A flag mast on a delivery robot is held by a socket, 76 mm tall, outside the body's 1.5 mm aluminium skin, and this piece lies inside the skin to keep the screws from tearing through it. Two M5 screws pass at 9 and 27 mm above the socket's foot; a tug on the mast makes the upper one pull with 400 N and the lower with 130 N, a moment of 12 N m in all. The skin is flat up to 102 mm above the foot, and a plastic frame begins 14 mm behind the line of the screws. One per robot, 400 a year.

Without backing, 400 N would hang on the ring of 1.5 mm skin under one screw head. A stiff plate spreads it over a longer field, so the length matters more than the shape. I let it run from 20 mm below the socket's foot to 90 mm above it: past both ends of the socket, yet still on the flat.

The frame behind limits the width. At 24 mm, the edge stays 2 mm clear of it.

The thickness follows from the moment. If the plate had to take all 12 N m by itself, 5 mm gives 77 mm³ beside a 5.5 mm hole, and 156 MPa. That is under the 190 or so at which 5052-H32 yields. Being aluminium, it also doesn't corrode against the skin.

It is laser-cut flat with both holes, and tumbled. The corners have a 6 mm radius, so that they don't dig into the sheet when it flexes.

The part in build123d (millimetres):

```python
"""Mast plate. Backs the skin behind the socket; y runs up from the socket's foot."""

from build123d import *

CLEAR = {3: 3.4, 4: 4.5, 5: 5.5, 6: 6.6}  # clearance holes, ISO 273 medium
MAST_SCREW_Z = (9, 27)
MAST_PLATE = (24, 110, 5)
MAST_PLATE_Z = -20

with BuildPart() as plate:
    with BuildSketch():
        with Locations((0, MAST_PLATE_Z)):
            RectangleRounded(*MAST_PLATE[:2], 6, align=(Align.CENTER, Align.MIN))
        with Locations(*[(0, z) for z in MAST_SCREW_Z]):
            Circle(CLEAR[5] / 2, mode=Mode.SUBTRACT)
    extrude(amount=MAST_PLATE[2])

result = plate.part
```
